This end piece joins a servo motor to its machine and carries the front bearing and shaft seal. Datum: the mounting face, z = 0, with +z toward the shaft end.

- Machine side: standard 130 mm square flange with corners on a 165 mm circle, pilot 110 h7 × 6 mm, four M8 screws on a 145 mm circle.
- Motor housing: face at z = -12, bore 116 H7. Four M5 tie rods arrive from behind at (±56.3, ±28.5) and reach z = -5.5.
- Bearing: 52 mm outside, from z = -26 to -11. A ring behind it is drawn up by two M5 screws from the front, at (0, ±32), each with an aluminium sealing ring, 9 mm outside, under its head.
- A 33 mm shaft ring turns at z = -11 to -9.7.
- Seal: 35 mm outside, 7 mm wide, changeable from the front.
- The winding fills radii 42 to 56 mm behind z = -19.
- Loads: 687 N across the bearing, 188 N along, 15.2 N m.
- Oil splash outside; 3,000 a year.

Bearing, seal, pilot and housing spigot must share one axis, so they belong in one piece. At 3,000 a year I die-cast it in A380 and turn those seats and the flange's two faces, with 0.5 mm of stock.

A 4 mm web joins hub and rim. It lies well forward, clear of the winding, and six ribs stiffen it from behind. The flange must be 12 mm thick, which is too heavy a lump for a die casting. Pockets 8 mm deep from the front leave a 4 mm floor and keep bosses round the screws.

The bearing's bore ends 0.15 mm short of the bearing, so the ring clamps the bearing and not the hub. Ahead of it a 44 mm relief clears the turning ring. The seal has its own 35 mm bore, open to the front.

The tie-rod threads are blind. About 2 mm of metal remains over each drill point, so no oil creeps in along the rods. The holes for the two bearing screws do run right through, and the sealing rings under the heads close them.

The model, in CadQuery:

```python
"""Front bracket."""

import math
import cadquery as cq

STOCK = 0.5  # on the machined faces of die castings
LEAD_IN = 0.5
CLEAR = {2: 2.4, 3: 3.4, 4: 4.5, 5: 5.5, 8: 9}
PITCH = {2: 0.4, 3: 0.5, 4: 0.7, 5: 0.8, 6: 1, 8: 1.25}
FLANGE, FLANGE_T, FLANGE_CORNERS = 130, 12, 165
PILOT_D, PILOT_H, PILOT_PLAY, PILOT_RIM = 110, 6, 0.02, 4.5
BOLT_CIRCLE = 145
HOUSING_BORE = 116
TIE_X = 56.3
TIE_Y = 28.5
TIE_THREAD, TIE_DRILLED = 7.8, 9.2  # blind, so that the flange stays tight
SPIGOT_L, SPIGOT_PLAY, SPIGOT_WALL = 5, 0.06, 4.5
FRONT_BEARING = (25, 52, 15)
FRONT_BEARING_Z = -26
SEAL_OD = 35
FRONT_FACE, WEB_T, RIB_T, RIBS = 3, 4, 3, 6
SEAL_FLOOR, SEAL_LIP_D, RELIEF_D, RELIEF_Z, FRONT_HUB_D = -4.5, 28, 44, -7.5, 60
HUB_CORE, HUB_CORE_Z = (21, 26.5), -5  # a groove that thins the hub
RETAINER_SCREW_R, RETAINER_BOSS_D = 32, 11
POCKET_DEPTH, POCKET_WALL = 8.5, 3.5  # the flange is cored from its face
NIP = 0.15


def polar(r, angle):
    return r * math.cos(math.radians(angle)), r * math.sin(math.radians(angle))


def corners(x, y):
    return [(x, y), (-x, y), (-x, -y), (x, -y)]


def lean(depth, degrees=1.5):
    return abs(depth) * math.tan(math.radians(degrees))


MOTOR_BOLTS = [polar(BOLT_CIRCLE / 2, 45 + 90 * k) for k in range(4)]
TIE_RODS = corners(TIE_X, TIE_Y)
RETAINER_SCREWS = [(0, RETAINER_SCREW_R), (0, -RETAINER_SCREW_R)]


def section(points):
    """Half of a round piece, as (radius, z); a third number rounds that corner."""
    outline = [p[:2] for p in points]
    sketch = cq.Sketch().polygon(outline + outline[:1])
    for x, y, r in [p for p in points if len(p) == 3]:
        sketch = sketch.reset().vertices(cq.selectors.NearestToPointSelector((x, y, 0))).fillet(r)
    return cq.Workplane("XZ").placeSketch(sketch.reset())


def cones(points, z, bottom, top, height):
    """Upright cones that stand on z."""
    cone = cq.Solid.makeCone(bottom, top, height)
    return cq.Workplane("XY", origin=(0, 0, z)).pushPoints(points).eachpoint(lambda loc: cone.moved(loc), True)


def drafted(sketch, depth, degrees):
    """The faces of a sketch drawn down from z = 0, narrowing with the draft."""
    solids = []
    for face in sketch:
        top = face.outerWire()
        bottom = top.offset2D(-lean(depth, degrees), "intersection")[0].moved(cq.Location((0, 0, -depth)))
        solids.append(cq.Solid.makeLoft([top, bottom]))
    return cq.Workplane("XY").newObject(solids)


def tapped(d, thread, drilled):
    """A blind tapped hole below z = 0, with the rest of its tap drill and the drill's point."""
    r = (d - PITCH[d]) / 2
    return section([(0, 0), (d / 2, 0), (d / 2, -thread), (r, -thread), (r, -drilled), (0, -drilled - lean(r, 20))]).revolve().val()


SPIGOT_R = (HOUSING_BORE - SPIGOT_PLAY) / 2
PILOT_R = (PILOT_D - PILOT_PLAY) / 2
FRONT_SHOULDER = FRONT_BEARING_Z + FRONT_BEARING[2]
FRONT_HUB_END = FRONT_BEARING_Z + NIP
FRONT_BORE = [(FRONT_BEARING[1] / 2 + LEAD_IN, FRONT_HUB_END), (FRONT_BEARING[1] / 2, FRONT_HUB_END + LEAD_IN), (FRONT_BEARING[1] / 2, FRONT_SHOULDER),
              (RELIEF_D / 2, FRONT_SHOULDER), (RELIEF_D / 2, RELIEF_Z), (SEAL_LIP_D / 2, RELIEF_Z), (SEAL_LIP_D / 2, SEAL_FLOOR)]
SEAL_SEAT = [(SEAL_OD / 2 + LEAD_IN, FRONT_FACE), (SEAL_OD / 2, FRONT_FACE - 3 * LEAD_IN), (SEAL_OD / 2, SEAL_FLOOR)]  # the seal is changed from outside
FRONT_SPIGOT = [(SPIGOT_R - LEAD_IN, -FLANGE_T - SPIGOT_L), (SPIGOT_R, LEAD_IN - FLANGE_T - SPIGOT_L), (SPIGOT_R, -FLANGE_T), (FLANGE_CORNERS / 2 + 1, -FLANGE_T)]
FRONT_PILOT = [(PILOT_R - LEAD_IN, PILOT_H), (PILOT_R, PILOT_H - LEAD_IN), (PILOT_R, 0), (FLANGE_CORNERS / 2 + 1, 0)]


def cast_front_bracket():
    hub_end, ring_end, back, web = FRONT_HUB_END - STOCK, -FLANGE_T - SPIGOT_L, -FLANGE_T - STOCK, FRONT_FACE - WEB_T
    seat, relief, seal, lip = (d / 2 - STOCK for d in (FRONT_BEARING[1], RELIEF_D, SEAL_OD, SEAL_LIP_D))
    rim, ring = PILOT_D / 2 - PILOT_RIM, HOUSING_BORE / 2 - SPIGOT_WALL

    casting = (
        cq.Workplane("XY", origin=(0, 0, STOCK)).rect(FLANGE, FLANGE).extrude(back - STOCK, taper=1)
        .intersect(cq.Workplane("XY", origin=(0, 0, STOCK)).circle(FLANGE_CORNERS / 2).extrude(back - STOCK, taper=1))
        .cut(cq.Workplane("XY").circle(ring + 2).extrude(1.5 * FLANGE_T, both=True))
    )
    casting = casting.union(section([
        (seal + 0.1, FRONT_FACE), (seal - 0.3, SEAL_FLOOR + STOCK), (lip - 0.1, SEAL_FLOOR + STOCK), (lip + 0.1, RELIEF_Z - STOCK), (relief - 0.1, RELIEF_Z - STOCK),
        (relief + 0.1, FRONT_SHOULDER - STOCK), (seat - 0.4, FRONT_SHOULDER - STOCK), (seat + 0.2, hub_end), (FRONT_HUB_D / 2, hub_end),
        (FRONT_HUB_D / 2 + lean(hub_end, 2), web, 1.5), (ring - lean(ring_end, 2.5), web, 1.5), (ring, ring_end), (SPIGOT_R + STOCK - 0.1, ring_end), (SPIGOT_R + STOCK + 0.1, back),
        (SPIGOT_R + STOCK + 0.1, STOCK), (PILOT_R + STOCK + 0.1, STOCK), (PILOT_R + STOCK - 0.1, PILOT_H + STOCK), (rim + 0.3, PILOT_H + STOCK), (rim, FRONT_FACE, 1),
        (HUB_CORE[1], FRONT_FACE), (HUB_CORE[1] - 0.5, HUB_CORE_Z, 1.5), (HUB_CORE[0] + 0.5, HUB_CORE_Z, 1.5), (HUB_CORE[0], FRONT_FACE)]).revolve())

    ribs = (
        cq.Workplane("XY", origin=(0, 0, web + 1))
        .polarArray((FRONT_HUB_D / 2 + ring) / 2, 0, 360, RIBS)
        .rect(ring - FRONT_HUB_D / 2 + 3, RIB_T + 1)
        .extrude(-FLANGE_T, taper=2.5)
    )
    casting = casting.union(ribs)
    casting = casting.union(cones(RETAINER_SCREWS, hub_end, RETAINER_BOSS_D / 2 - 0.7, RETAINER_BOSS_D / 2, web + 1 - hub_end))

    diagonals = [cq.Location((0, 0, 0), (0, 0, 1), 45 + 90 * k) for k in range(4)]
    boss = CLEAR[8] + 2 * POCKET_WALL - 1
    boss_tangent = math.hypot(BOLT_CIRCLE / 2, boss / 2)  # where the round of a boss runs into its straight sides
    pockets = (
        cq.Sketch()
        .rect(FLANGE - 2 * POCKET_WALL, FLANGE - 2 * POCKET_WALL)
        .circle(PILOT_D / 2 + POCKET_WALL - 1, mode="s")
        .push(TIE_RODS)
        .rect(2 * FLANGE_T, 5 + 2 * POCKET_WALL - 2, mode="s")
        # bosses, each tied to the pilot by a rib
        .push([d * cq.Location((BOLT_CIRCLE / 2 + FLANGE_T, 0, 0)) for d in diagonals])
        .slot(2 * FLANGE_T, boss, mode="s")
        .push([d * cq.Location((BOLT_CIRCLE / 2, 0, 0)) for d in diagonals])
        .rect(BOLT_CIRCLE - PILOT_D, RIB_T, mode="s")
        .reset()
        .clean()
        # only the sharp corners
        .vertices()
        .filter(lambda v: abs(v.Center().y) > 1 and abs(v.Center().Length - boss_tangent) > 0.01)
        .fillet(1.5)
        .reset()
    )
    casting = casting.cut(drafted(pockets, POCKET_DEPTH, 3.5).translate((0, 0, STOCK)))

    return (
        casting
        .cut(cones(MOTOR_BOLTS, back, CLEAR[8] / 2 - 1, CLEAR[8] / 2 - 0.3, STOCK - back))
        .cut(cones(TIE_RODS, back, 1.9, 1.5, TIE_DRILLED))
        .cut(cones(RETAINER_SCREWS, hub_end, 1.8, 2.6, FRONT_FACE - hub_end))
    )


beyond, hub = FRONT_BEARING_Z - 1, RETAINER_SCREW_R + RETAINER_BOSS_D
bracket = (
    cast_front_bracket()
    .cut(section([(0, beyond), (hub, beyond), (hub, FRONT_HUB_END), *FRONT_BORE, *SEAL_SEAT[::-1], (0, FRONT_FACE)]).revolve())
    .cut(section([(FRONT_SPIGOT[0][0], beyond), *FRONT_SPIGOT, (FRONT_SPIGOT[-1][0], beyond)]).revolve())
    .cut(section([(hub, PILOT_H + 1), (hub, PILOT_H), *FRONT_PILOT, (FRONT_PILOT[-1][0], PILOT_H + 1)]).revolve())
)
bracket = (
    bracket.copyWorkplane(cq.Workplane("XY", origin=(0, 0, PILOT_H)))
    .pushPoints(MOTOR_BOLTS)
    .hole(CLEAR[8])
    .pushPoints(RETAINER_SCREWS)
    .hole(CLEAR[5])
)
tie_hole = tapped(5, TIE_THREAD, TIE_DRILLED)
bracket = bracket.cut(
    cq.Workplane(cq.Plane((0, 0, -FLANGE_T), (1, 0, 0), (0, 0, -1)))
    .pushPoints(TIE_RODS)
    .eachpoint(lambda loc: tie_hole.moved(loc), True)
)

result = bracket
```
